Please design the outer layer for the clamped base of a small piezoelectric bender. One goes on top and one underneath, so 40 a year.

The base is 0.9 mm long and, without these layers, 0.27 mm thick and 4.0 mm wide. Two upright seats, each 0.16 mm thick and 4.45 mm wide overall, hold its two ends in slots 4.03 mm wide and 0.42 mm high. The seats' facing sides are 0.58 mm apart. The layer must:
- insulate the outer electrode, at 260 V, from what touches the base;
- keep the bender from sliding lengthwise through the seats;
- let a 0.2 mm column of conductive epoxy through, 0.5 mm right of centre and 0.62 mm behind the base's front edge.

The front seat presses on it with up to 2.4 N as the bender works.

The slots leave 0.15 mm for two layers. A 0.06 mm sheet on each face brings the base to 0.39 mm, with 0.015 mm above and below for epoxy. Phenolic laminate insulates, so the ply needs no coating. The laser chars its edges, though, and char conducts: before the ply is bonded, scrub its edges and the hole with alcohol until a white swab stays clean.

The body of the ply is 4.0 by 0.9 mm and covers the base. Between the seats it widens to 4.45 mm. These ears are 0.58 mm long and too wide for the 4.03 mm slots, so they stop the bender against both seats without any added piece. They end flush with the seats' outer edges.

The laser leaves rounded inside corners, which would hold a seat off the ear. A relief of 0.09 mm radius in each of the four corners lets them meet squarely.

The front seat's 2.4 N spreads over about 4.0 by 0.16 mm, or some 4 MPa, far below the sheet's 100 MPa. A 0.2 mm hole passes the epoxy column; in the lower ply it stays empty.

CAD program (CadQuery, mm):

```python
"""Base ply. Covers the clamped base and insulates the outer electrode; its ears lie between the seats and stop the actuator."""

import cadquery as cq

FRAME_T = 0.16
CORNER_R = 0.09  # inside corners, a little over half the kerf
RELIEF_OFF = 0.06  # from the walls of a square corner to the middle of its relief
ACTUATOR_L = 13.0
TIP_END_Y = 12.1
CLAMP_L = ACTUATOR_L - TIP_END_Y  # the base, with a seat at each end
CLAMP_W = 4.0  # the plies overhang the electrodes' edges
PLY_T = 0.06
VIA, VIA_D = (0.5, -0.62), 0.2  # takes the signal down through the base
SEAT_W = 4.45

ear_l = CLAMP_L - 2 * FRAME_T
middle = (0, -CLAMP_L / 2, 0)

ears = cq.Workplane("XY", origin=middle).rect(SEAT_W, ear_l).extrude(PLY_T)
via = cq.Workplane("XY").center(*VIA).circle(VIA_D / 2).extrude(PLY_T)

ply = (
    cq.Workplane("XY", origin=middle)
    .rect(CLAMP_W, CLAMP_L)
    .extrude(PLY_T)
    .union(ears)
    .rarray(CLAMP_W + 2 * RELIEF_OFF, ear_l + 2 * RELIEF_OFF, 2, 2)
    .circle(CORNER_R)
    .cutBlind(PLY_T)
    .cut(via)
)

result = ply
```
